Shaft of a flooded electric boat thruster. It joins rotor and propeller and runs in water, often sandy. Positions are in mm aft of the motor's mounting face.

- Two flanged polymer bushes, bore 6: -9 to 1, and 33 to 43. Their flanges take the thrust.
- Rotor hub, bore 6: 43.1 to 55, with an M4 set screw at 51.
- Propeller hub, bore 6.2, ending at 76. A 2.5 spring pin across the shaft at 59 drives it; a 1 mm washer and an M5 locknut hold it.
- Ahead of the front bush: 0.1 end play, a 1.6 washer and a 0.7 retaining clip (DIN 6799, size 5).
- Free length: -20 to 92.
- Torque 1.3 N m with a fouled propeller; thrust 70 N either way; 3,500 rpm.
- 240 a year.

Water and sand rule out plain steel, so the shaft is 316 stainless, turned from both ends. Its journal is ground to 5.96 mm, which leaves 0.04 mm of play in the bushes and a surface that wears them slowly.

It runs from -14 to 86, 100 mm in all. From the front come a groove 5 mm across for the clip, which takes the thrust astern; a flat 0.5 mm deep and 6 mm long for the rotor's set screw; the 2.5 mm cross hole for the pin; and the M5 thread from 74 on. A relief 2 mm long ends the thread inside the hub, so the nut can press the propeller onto its pin.

The cross hole is the weak place for torque. It leaves a torsion modulus of about 27 mm³, so 1.3 N m gives 49 MPa in shear, less than half of what 316 bears before it yields.

CAD program (build123d, mm):

```python
"""Shaft."""

from build123d import *

HUB_Z = (48, 76)
SPIGOT_L = 8
BUSH_T = 1
END_PLAY = 0.1
SHAFT_D = 6
SHAFT_PLAY = 0.04
SHAFT_Z = (-14, 86)
SHAFT_FLAT = 0.5
FLAT_L = 6
SET_SCREW_Z = 51
PIN_Z = 59
PIN_D = 2.5
CLIP_GROOVE_D, CLIP_GROOVE_W, CLIP_T, WASHER_T = 5, 0.75, 0.7, 1.6  # DIN 6799
CLIP_Z = -SPIGOT_L - BUSH_T - END_PLAY - WASHER_T - CLIP_T


def turned(*profile):
    """A solid of revolution about z, from its (radius, z) corners."""
    with BuildPart() as solid:
        with BuildSketch(Plane.XZ):
            with BuildLine():
                Polyline(*profile, close=True)
            make_face()
        revolve(axis=Axis.Z)
    return solid.part


def shaft_profile():
    """Corners from the nose to the M5 end, with the thread's relief."""
    r, neck = (SHAFT_D - SHAFT_PLAY) / 2, HUB_Z[1] - 4
    return [(r - 0.5, SHAFT_Z[0]), (r, SHAFT_Z[0] + 0.5), (r, neck - 0.4), (r - 0.4, neck), (1.9, neck), (1.9, neck + 2), (2.5, neck + 2), (2.5, SHAFT_Z[1] - 0.6), (1.9, SHAFT_Z[1])]


with BuildPart() as shaft:
    add(turned((0, SHAFT_Z[0]), *shaft_profile(), (0, SHAFT_Z[1])))
    with Locations((0, 0, CLIP_Z)):
        add(turned((CLIP_GROOVE_D / 2, 0), (SHAFT_D, 0), (SHAFT_D, CLIP_GROOVE_W), (CLIP_GROOVE_D / 2, CLIP_GROOVE_W)), mode=Mode.SUBTRACT)
    with Locations((0, SHAFT_D - SHAFT_FLAT, SET_SCREW_Z)):
        Box(SHAFT_D, SHAFT_D, FLAT_L, mode=Mode.SUBTRACT)
    with Locations(Location((0, 0, PIN_Z), (90, 0, 0))):
        Hole(PIN_D / 2)

result = shaft.part
```
